End stops are needed for the slide of a linear axis, two side by side at each end of the travel.

- At one end each stop seats on a flat metal face, 10 mm in diameter, and at the other on the end of a rib 6.4 mm high. Both have a 4.0 mm hole 4.8 mm deep. The stop must stay in by itself and be replaceable.
- The slide's flat face first touches it 10 mm from the seat.
- A pair must absorb 3.8 J, from 4.46 kg at 1.3 m/s. Other parts collide after 5.5 mm of further travel.
- The slide also homes gently against the stops at each power-up.
- A wall stands 5.8 mm from the stop's axis on one side.
- Grease may reach it; 0 to 50 °C.
- Yearly need: 12,000.

Grease and repeated light contact point to nitrile rubber, compression-moulded in one piece at 90 Shore A.

The body is 10 mm in diameter and 10 mm long, narrows to 9.2 mm, and has a rounded rim. Each buffer takes 1.9 J. The estimate is a squeeze of 4.3 mm, which leaves 1.2 mm before other parts meet and means a mean force of 1.9 / 0.0043 = 440 N. Rubber keeps its volume, so the body then swells to about 12.7 mm and touches the nearby wall. That contact has to be tested.

The stem is 4.5 mm long. Two barbs, 4.6 mm wide, grip the 4 mm hole, so no glue is needed and a worn buffer pulls out. The mould parts at the shoulder between body and stem.

The part in CadQuery (millimetres):

```python
"""Buffer. 90 Shore A: a pair stops the full load from full speed, 3.8 J, in about 4.3 mm."""

import cadquery as cq

BUFFER_D, BUFFER_L, BUFFER_STEM_D, BUFFER_STEM_L, BUFFER_BARB = 10, 10, 4, 4.5, 0.3

buffer = (
    cq.Workplane("XZ")
    .polyline([(0, 0), (BUFFER_D / 2, 0), (BUFFER_D / 2 - 0.4, BUFFER_L), (0, BUFFER_L)])
    .close()
    .revolve(360, (0, 0, 0), (0, 1, 0))
    .edges(">Z")
    .fillet(1)
)
stem = cq.Workplane("XY").circle(BUFFER_STEM_D / 2 + 0.04).extrude(-(BUFFER_STEM_L - 1))
buffer = buffer.union(stem)

# Two barbs grip the hole
barb = (
    cq.Workplane("XZ")
    .polyline([
        (0, 0),
        (BUFFER_STEM_D / 2 - 0.2, 0),
        (BUFFER_STEM_D / 2 + BUFFER_BARB, BUFFER_STEM_L / 3),
        (0, BUFFER_STEM_L / 3),
    ])
    .close()
    .revolve(360, (0, 0, 0), (0, 1, 0))
)
for z in (-BUFFER_STEM_L, -BUFFER_STEM_L / 2):
    buffer = buffer.union(barb.translate((0, 0, z)))

result = buffer
```
